- Steers the aeroplane from the rear edge of the left fin.
- Datum: hinge axis, upright, at the rudder's root.
- The fin ends 5.2 mm ahead of the axis and 187 mm above the root. Its three hinge lugs, 3 mm thick and 5.6 mm across, sit at 20, 95 and 170 mm.
- Hinge pin: a straight 2 mm wire, put in from above and glued into the rudder.
- Driven by a link on the outboard side, 16 mm from the axis, at the root; M2 screw.
- Swings 25° each way.
- At 110 km/h: about 5 N of air load and 0.11 N m about the hinge.
- Outdoors, outboard of the propeller's wake, at the far end of the aeroplane.
- One a year.

Weight at the tail has to be balanced in the nose, so this is a thin shell: PA12, powder-printed, with 0.8 mm walls. The horn and hinge pockets are printed with it.

The nose is a 4.5 mm radius round the hinge axis. It keeps a 0.7 mm gap to the fin at every angle. Chord behind the axis grows from 47 mm at the root to 70 mm at the top.

Three slots of 4 mm take the 3 mm lugs. Round each slot the nose stays solid for 10 mm of height, so the wire bears in nylon and not on a 0.8 mm edge. The wire's bore is 2.1 mm and stops 1 mm above the bottom, so the wire can't fall through. The top is open: glue in the uppermost 3 mm, well clear of the lugs, keeps the wire from working up and out.

The horn is a 3 mm plate that closes the root. At 0.11 N m its link pulls with 0.11 / 0.016 = 7 N. A 4.2 mm hole in the same plate lets the powder out.

The model, in CadQuery:

```python
"""Left rudder. A thin shell with its horn, on a hinge wire."""

import math
import cadquery as cq

PRINT_WALL = 0.8
CLEAR_M2 = 2.2
HINGE_SLOT = 4
HINGE_WIRE = 2
FIN_TOP = 542
RUDDER_R = 4.5
RUDDER_ROOT = 47
RUDDER_TIP = 70
RUDDER_LUGS_Z = (375, 450, 525)
RUDDER_SERVO_Z = 345
SLIM_FACE = 13
SLIM_REACH = 16
ARM_T = 3


def teardrop(work, centre, radius, other, other_radius):
    """Two circles and the tangents between them."""
    dx, dy = other[0] - centre[0], other[1] - centre[1]
    heading = math.atan2(dy, dx)
    turn = math.acos((radius - other_radius) / math.hypot(dx, dy))

    def on(c, r, t):
        return (c[0] + r * math.cos(heading + t), c[1] + r * math.sin(heading + t))

    return (
        work.moveTo(*on(centre, radius, turn))
        .threePointArc(on(centre, radius, math.pi), on(centre, radius, -turn))
        .lineTo(*on(other, other_radius, -turn))
        .threePointArc(on(other, other_radius, 0), on(other, other_radius, turn))
        .close()
    )


RUDDER_Z = RUDDER_SERVO_Z + SLIM_FACE - ARM_T

height, wall = FIN_TOP - RUDDER_Z, PRINT_WALL


def section(work, z, inset):
    chord = RUDDER_ROOT + (RUDDER_TIP - RUDDER_ROOT) * z / height
    return teardrop(work, (0, 0), RUDDER_R - inset, (chord - 0.6 - 18 * inset, 0), 0.6)


def blade(z0, z1, inset):
    root = section(cq.Workplane("XY").workplane(offset=z0), z0, inset)
    return section(root.workplane(offset=z1 - z0), z1, inset).loft()


def lug_blocks(x0, x1, thickness):
    """A block across the leading edge at each lug."""
    places = [((x0 + x1) / 2, 0, z - RUDDER_Z) for z in RUDDER_LUGS_Z]
    return cq.Workplane("XY").pushPoints(places).box(x1 - x0, 12, thickness)


cavity = blade(ARM_T, height - 3, wall).cut(lug_blocks(-6, 5, 10))

horn = (
    teardrop(cq.Workplane("XY"), (1, -1), 3, (0, -SLIM_REACH), 3.5)
    .extrude(ARM_T)
    .union(
        cq.Workplane("XY")
        .polyline([(0, 0), (2, -SLIM_REACH + 2), (18, 0)])
        .close()
        .extrude(ARM_T)
    )
    .cut(cq.Workplane("XY").center(0, -SLIM_REACH).circle(CLEAR_M2 / 2).extrude(ARM_T))
)

hinge_bore = cq.Workplane("XY", origin=(0, 0, 1)).circle((HINGE_WIRE + 0.1) / 2).extrude(height)
drain = cq.Workplane("XY", origin=(9, 0, 0)).circle(4.2 / 2).extrude(5)  # lets the powder out

result = (
    blade(0, height, 0)
    .cut(cavity)
    .union(horn)
    .cut(lug_blocks(-6, 3.6, HINGE_SLOT))
    .cut(hinge_bore)
    .cut(drain)
)
```
